This ring carries the movable side flange of a label reel and fixes it wherever the roll's width puts it. It slides on a plastic hub 76 mm in diameter. The flange is a disc 200 mm across and 3 mm thick with a 76.5 mm bore, and lies against the ring's end face. It is fastened from the roll's side, where nothing may stand proud. Its three countersunk M3 holes lie on an 86 mm circle, the second and third 90 and 180 degrees round from the first. An operator moves ring and flange by hand at a change of roll width, over 16 mm of travel, and the roll then leans on the flange with a few newtons at most. One per machine makes 300 a year.

The ring has to slide, lock and hold a thin disc flat. It is turned from 6061, then tapped, tumbled for the operator's fingers and black anodised.

The bore is 76.4 mm, so it slides freely on the 76 mm hub. The outside is 96 mm, which gives a wall of 9.8 mm. That is long enough to hold an M3 x 10 set screw almost wholly inside, with nothing to catch a sleeve.

Three M3 threads on an 86 mm circle take countersunk screws through the flange. The ring is 6 mm thick, so an 8 mm screw has 5 mm of thread behind the 3 mm disc. The set screw's thread runs at mid-thickness with 1.5 mm on each side.

So short a ring can tilt on its 0.4 mm of play. The operator therefore pushes the flange flat against the roll before tightening the screw.

The part in FreeCAD (millimetres):

```python
"""Flange collar. It carries the inner flange along the hub, up to the roll."""

import math
import FreeCAD as App
import Part
from FreeCAD import Vector

CORE_D = 76
LOCK_D = 96
LOCK_T = 6
LOCK_PCD = 86
LOCK_PLAY = 0.4
X = Vector(1, 0, 0)
Z = Vector(0, 0, 1)


def polar(r, angle):
    return r * math.cos(math.radians(angle)), r * math.sin(math.radians(angle))


def circle_of(pcd, count, start=0):
    return [polar(pcd / 2, start + 360 * k / count) for k in range(count)]


def turn(*profile):
    """Revolves (radius, z) corners about z."""
    points = [Vector(x, 0, z) for x, z in profile]
    return Part.Face(Part.makePolygon(points + points[:1])).revolve(Vector(0, 0, 0), Z, 360)


FLANGE_SCREWS = circle_of(LOCK_PCD, 4, 25)[:3]

r = (CORE_D + LOCK_PLAY) / 2
collar = turn((r + 0.3, 0), (LOCK_D / 2, 0), (LOCK_D / 2, LOCK_T - 0.5), (LOCK_D / 2 - 0.5, LOCK_T), (r, LOCK_T), (r, 0.3))
for x, y in FLANGE_SCREWS:
    collar = collar.cut(Part.makeCylinder(3 / 2, LOCK_T + 2, Vector(x, y, -1), Z))
collar = collar.cut(Part.makeCylinder(3 / 2, LOCK_D / 2 - r + 2, Vector(r - 1, 0, LOCK_T / 2), X))

result = collar
Part.show(result)
```
